A small intermediate gear in a robot's wrist needs a fixed axle, held at one end only. Distances count outward from the face of the aluminium wall that holds it.

- Wall: an 8 mm reamed hole, 16 mm deep and open behind.
- On the axle, in order: a 1 mm thrust washer, the 10 mm wide gear with 0.1 mm of play on each side, and a second 1 mm washer. The washers are 24 mm wide with a 10 mm bore.
- The gear's needles run directly on the axle and need a 10 mm track.
- A cover plate closes the space 17 mm out.
- Load: 196 N across the axle at the gear's middle, at up to 5,100 rpm.
- The axle must not work its way out.
- 500 a year.

Because the needles roll on the axle itself, it must be as hard as a bearing ring. That points to 100Cr6, hardened right through to 60 HRC. It is turned from bar, then ground on the shank and the track.

The shank is 8.03 mm thick and 15 mm long, a press fit in the wall. The step up to the 9.99 mm track sets the depth. The track is 12.2 mm long, exactly the stack of washers, gear and play, so the gear runs free once the step meets the wall. But the step bears on only 19 mm² of aluminium, which crushes at about 4 kN, so the press must stop at a set depth, with the head's end 16.5 mm out.

An 18 mm head holds the outer washer. It ends 0.5 mm short of the cover, which therefore stops the axle if the fit ever loosens.

Both inner corners, where the shank meets the step and the track meets the head, have a relief groove 0.5 mm wide and 0.2 mm deep in the ground diameter, turned before hardening. A grinding wheel leaves a radius in a plain corner. At 0.3 mm, it would hold the step off the wall by as much, and the washer off the head by almost 0.2 mm, which is nearly all the gear's play. The outer groove lies under the washer, clear of the needles.

Strength is no concern. The wall grips the shank behind its groove, so 196 N at 6.6 mm bends it by 1.3 Nm, about 30 MPa in the 7.63 mm that the groove leaves.

CAD program (build123d, mm):

```python
"""Idler axle, along Z. The wall's face is at Z = 55, and outward is up."""

import math
from typing import NamedTuple
from build123d import *

PITCH = {3: 0.5, 4: 0.7, 5: 0.8, 6: 1, 8: 1.25, 10: 1.5, 12: 1.75, 16: 2}
TAP_DRILL = {3: 2.5, 4: 3.3, 5: 4.2, 6: 5, 8: 6.8, 10: 8.5, 12: 10.2, 16: 14}


def side(y, x=0, z=0, out=1):
    """A face square to Y. Its second coordinate is -Z where it faces +Y, and Z where it faces -Y."""
    return Plane((x, y, z), (1, 0, 0), (0, out, 0))


class Holes(NamedTuple):
    plane: Plane
    points: list
    d: float
    depth: float
    kind: str = "drill"  # or tap, ream
    through: bool = True
    sink: tuple = ()  # counterbore: diameter, depth

    @property
    def core(self):
        return TAP_DRILL[self.d] if self.kind == "tap" else self.d - 0.2 * (self.kind == "ream")

    @property
    def drilled(self):
        return self.depth + (1 if self.through else 2 * PITCH[self.d] if self.kind == "tap" else 1.5 * (self.kind == "ream"))

    @property
    def places(self):
        return [self.plane.location * Pos(*p) for p in self.points]

    @property
    def threads(self):
        return [{"male": False, "d": self.d, "pitch": PITCH[self.d], "from": p.position, "to": (p * Pos(0, 0, -self.depth)).position} for p in self.places]


class Round(NamedTuple):
    """A turned shape along Z from start. Outside and bore are steps of (diameter, end)."""
    start: float
    outer: list
    inner: list = ()
    edge: float = 0.5

    def contour(self, steps, sense):
        points, z, last = [], self.start, len(steps) - 1
        for k, (d, end) in enumerate(steps):
            for at, way, other in ((z, 1, k - 1), (end, -1, k + 1)):
                drop = sense * (d - steps[other][0]) / 2 if 0 <= other <= last else 9
                broken = [(d / 2 - sense * self.edge, at), (d / 2, at + way * self.edge)][::way]
                points += broken if d and self.edge and drop > self.edge else [(d / 2, at)]
            z = end
        return points

    @property
    def outside(self):
        return self.contour(self.outer, 1)

    @property
    def inside(self):
        return self.contour(self.inner or [(0, self.outer[-1][1])], -1)


class Teeth(NamedTuple):
    module: float
    count: int
    start: float = 0
    end: float = 0

    @property
    def tip(self):
        return self.module * (self.count + 2)


def spun(profile, plane=Plane.XY):
    """Revolves (radius, height) points, or a face drawn so, about the plane's normal."""
    face = profile if isinstance(profile, Face) else Face(Wire.make_polygon(profile))
    return plane * Solid.revolve(Plane.XZ * face, 360, Axis.Z)


def cut(*solids):
    add(list(solids), mode=Mode.SUBTRACT)


def turn(shape):
    revolve(Plane.XZ * Face(Wire.make_polygon(shape.outside + shape.inside[::-1])), Axis.Z)


def mill(*pads):
    for pad in pads:
        extrude(pad.plane * pad.outline, pad.height, pad.plane.z_dir, mode=Mode.SUBTRACT)


def drill(*patterns):
    for holes in patterns:
        r, core, (wide, sunk) = holes.d / 2, holes.core / 2, holes.sink or (holes.d, 0)
        profile = [(0, 0.5), (wide / 2, 0.5), *[(wide / 2, -sunk), (r, -sunk)] * bool(sunk)]
        if holes.through:
            profile += [(r, -holes.drilled), (0, -holes.drilled)]
        else:
            profile += [(r, -holes.depth), *[(core, -holes.depth), (core, -holes.drilled)] * (core < r), (0, -holes.drilled - core * math.tan(math.radians(20)))]
        cut(*[place * spun(profile) for place in holes.places])


CHEEK_IN = 39
CHEEK_OUT = 72
GEAR_FLOOR = 55
CROSS_TEETH = Teeth(1.5, 19, 56, 64)
CROSS_X = 2 * CROSS_TEETH.module * CROSS_TEETH.count
IDLER_HOLE = Holes(side(GEAR_FLOOR, CROSS_X / 2), [(0, 0)], 8, GEAR_FLOOR - CHEEK_IN, "ream")


def plain(shape, *holes, key=None):
    with BuildPart() as piece:
        turn(shape)
        if key:
            mill(key.seat)
        drill(*holes)
    return piece.part


THRUST_WASHER, IDLER_BEARING, IDLER_PLAY = (10.04, 24, 1), (10, 14, 10), 0.1
IDLER_Y = GEAR_FLOOR + THRUST_WASHER[2] + IDLER_PLAY
IDLER_TEETH = CROSS_TEETH._replace(start=IDLER_Y, end=IDLER_Y + IDLER_BEARING[2])
THRUST_WASHERS_Y = (GEAR_FLOOR, IDLER_TEETH.end + IDLER_PLAY)
SHANK_D, TRACK_D, HEAD_Y = IDLER_HOLE.d + 0.03, 9.99, THRUST_WASHERS_Y[1] + THRUST_WASHER[2]
RELIEF_WIDTH, RELIEF_DEPTH = 0.5, 0.2  # grooves in both inner corners, where the grinding wheel runs out
IDLER_AXLE = Round(CHEEK_IN + 1, [(SHANK_D, GEAR_FLOOR - RELIEF_WIDTH), (SHANK_D - 2 * RELIEF_DEPTH, GEAR_FLOOR),
                                  (TRACK_D, HEAD_Y - RELIEF_WIDTH), (TRACK_D - 2 * RELIEF_DEPTH, HEAD_Y), (18, CHEEK_OUT - 0.5)], edge=0.3)

result = plain(IDLER_AXLE)
```
